- This plate is the front half of a carriage that rolls along a beam and carries a laser head.
- Datum: the beam's middle, seen from the front.
- Four M5 wheel axles pass through. The upper two are fixed, 30 mm either side and 30.3 mm above. The lower two are adjustable: each moves on a circle of 0.6 mm radius round a point 30.6 mm out and 30.3 mm below.
- The axles clamp with 400 N between 10 mm washers in front and 10 mm spacers behind, whose edges are broken to 9.4 mm.
- The head's focus slide is held by four M4 screws on a 15 x 54 mm pattern about the datum. The head weighs up to 1.4 kg, 35 mm ahead of the plate.
- A 6 mm hose and a 3.6 mm lead must pass through, 30 mm right and 50 mm below.
- Room: 50 mm either side, 85 mm below, and 43.5 mm above, where the slide's locking knob reaches back over the plate.
- 500 a year.

All interfaces lie in one plane, so a flat plate is enough: 8 mm cast acrylic, laser-cut to 84 x 104 mm with 4 mm corners, and its screw holes drilled.

The upper axle holes are 5.1 mm, a close fit, because they locate the carriage. The lower holes must let an M5 screw swing through its circle: 5 + 2 x 0.6 = 6.2 mm, so they are 6.4 mm. Under a spacer's 9.4 mm face that leaves 37 mm², and 400 N gives about 11 MPa. This is acceptable on acrylic if the axles are tightened by torque.

The head's 14 N at 35 mm makes 0.5 N m, which the slide's screws take over 54 mm with about 9 N. The plate reaches 62 mm below the beam's middle, far enough to hold a 12 mm hole for hose and lead together. Acrylic can crack if overtightened, which is the price of a part without tooling or coating.

CAD program (CadQuery, mm):

```python
"""Front plate."""

import cadquery as cq

RAIL_H = 40
SLOT_MOUTH = 9.2
CLEAR = {2.5: 2.9, 3: 3.4, 4: 4.5, 5: 5.5}
PLATE, PLATE_R = 8, 4
PLATE_W = 84
CARRIAGE_HIGH, FRONT_LOW = 42, 62  # above and below the beam's middle
GUIDE_D, GUIDE_X, GUIDE_DOWN = 12, 30, 50  # one hole for hose and laser lead
WHEEL_D = 24
WHEEL_CROWN = 6
X_WHEEL_U = 30
PRELOAD = 0.08  # set by the eccentrics
WHEEL_V = RAIL_H / 2 + WHEEL_D / 2 - (SLOT_MOUTH - WHEEL_CROWN) / 2 - PRELOAD  # both flanks lie in the V
SPACER_BORE = 5.1
ECCENTRIC_OFF = 0.6  # radius of the circle on which each lower axle moves
FLOAT_HOLE = 6.4  # in the front plate an eccentric's screw has room for its whole throw
BLOCK_HOLES = (15, 54)
BOTH = (-1, 1)


def axle_holes(plate, u, eccentrics, d):
    """The two upper axles are fixed and carry the weight; the lower ones, at y = eccentrics, have holes of d round the middles of the circles on which they move."""
    return (
        plate
        .pushPoints([(s * u, -eccentrics) for s in BOTH]).hole(SPACER_BORE)
        .pushPoints([(s * (u + ECCENTRIC_OFF), eccentrics) for s in BOTH]).hole(d)
    )


plate = (  # x runs to the left, y down from the beam's middle
    cq.Workplane("XY")
    .center(0, (FRONT_LOW - CARRIAGE_HIGH) / 2)
    .box(PLATE_W, FRONT_LOW + CARRIAGE_HIGH, PLATE, centered=(True, True, False))
    .edges("|Z").fillet(PLATE_R)
    .faces(">Z").workplane(origin=(0, 0, PLATE))
)
plate = axle_holes(plate, X_WHEEL_U, WHEEL_V, FLOAT_HOLE)
plate = plate.pushPoints([(-GUIDE_X, GUIDE_DOWN)]).hole(GUIDE_D)
plate = plate.rarray(*BLOCK_HOLES, 2, 2).hole(CLEAR[4])

result = plate
```
